Over the steel face of a timer lies a clear flexible film that the operator presses to work six keys. This part goes between face and film and is glued to both. Datum: the display's keys and lamps are placed from the part's centre, x right, y up. The key plungers stand 1.06 mm above the steel at (±12, −18), (±36, −18) and (±22, −42), in openings of 16 × 12. The film must lie 0.1 to 0.2 mm over them. Four 5 mm lamps shine through at y = −30, x = ±7.5 and ±22.5. The display's visible area is 64.5 × 16, centred at y = 33, inside a 71.3 × 24.3 frame that should not show. Fixing posts leave 4.2 mm holes in the steel at x = ±47, y = −34 and 50, which must be sealed. The face is 228 × 160. Sticky, wet hands use it; 200 a year.

Thickness is the size that matters. At 1.2 mm the film lies 1.2 − 1.06 = 0.14 mm over the plungers, plus the glue on both faces. Two common 0.05 mm tapes would make that 0.24 mm, which is too much; two of 0.025 mm make it 0.19 mm, which leaves 0.01 mm for a sheet that may be 5%, or 0.06 mm, over its gauge. So the part as drawn is too thick, and FASCIA_T must become 1. With two 0.1 mm tapes the film then lies 1 + 0.2 − 1.06 = 0.14 mm over the plungers, and sheet that measures 0.96 to 1.06 mm keeps it within 0.1 to 0.2 mm. The plungers do not press on the film at rest, and a finger has little slack to take up.

Polycarbonate sheet is made in 1 mm, stays flat and bonds well. The part is routed in one set-up, as a laser would char it, so 200 a year need no die.

It measures 110 × 128 with 2 mm corners. That covers the posts' holes with at least 5.9 mm of glued land beyond them, so water has no short way in.

The key openings are 16 × 12 with round ends, like those in the steel, which leaves the film free to flex over its full span. The window is the display's visible 64.5 × 16, so the border, of opaque dark grey sheet, hides the frame. The lamps have 5.4 mm holes.

The part in FreeCAD (millimetres):

```python
"""Timer fascia."""

import FreeCAD as App
import Part
from FreeCAD import Vector

FASCIA_T = 1.2
FILM_T = 0.125
KEY_SIZE = (16, 12)
LAMP_HOLE = 5.4
FASCIA = (110, 128)
LCD_Y = 33
LCD_VIEW = (64.5, 16)
TIMER_KEYS = [(x, -18) for x in (-36, -12, 12, 36)] + [(x, -42) for x in (-22, 22)]
TIMER_LAMPS = [(x, -30) for x in (-22.5, -7.5, 7.5, 22.5)]


def rounded_sheet(size, t, radius, y=0):
    """A sheet centred on (0, y), with its upright edges rounded."""
    width, height = size
    box = Part.makeBox(width, height, t, Vector(-width / 2, y - height / 2, 0))
    upright = [e for e in box.Edges if abs(e.tangentAt(e.FirstParameter).z) > 0.99]
    return box.makeFillet(radius, upright)


def film(size, t=FILM_T):
    """A sheet with 2 mm corners: here the fascia's blank. The uncut film that covers it has the same outline."""
    return rounded_sheet(size, t, 2)


def slot(size, t, x, y):
    """A round-ended slot along X, centred on (x, y); size is overall length and width."""
    length, width = size
    r = width / 2
    dx = length / 2 - r
    a = Vector(x - dx, y - r, 0)
    b = Vector(x + dx, y - r, 0)
    c = Vector(x + dx, y + r, 0)
    d = Vector(x - dx, y + r, 0)
    outline = Part.Wire([
        Part.LineSegment(a, b).toShape(),
        Part.Arc(b, Vector(x + dx + r, y, 0), c).toShape(),
        Part.LineSegment(c, d).toShape(),
        Part.Arc(d, Vector(x - dx - r, y, 0), a).toShape(),
    ])
    return Part.Face(outline).extrude(Vector(0, 0, t))


size = FASCIA
window = LCD_VIEW
window_y = LCD_Y
keys = TIMER_KEYS
lamps = TIMER_LAMPS

opening = rounded_sheet(window, FASCIA_T, 1, window_y)
lamp_holes = [Part.makeCylinder(LAMP_HOLE / 2, FASCIA_T, Vector(x, y, 0)) for x, y in lamps]
key_slots = [slot(KEY_SIZE, FASCIA_T, x, y) for x, y in keys]

plate = film(size, FASCIA_T).cut([opening] + lamp_holes + key_slots)

result = plate
Part.show(result)
```
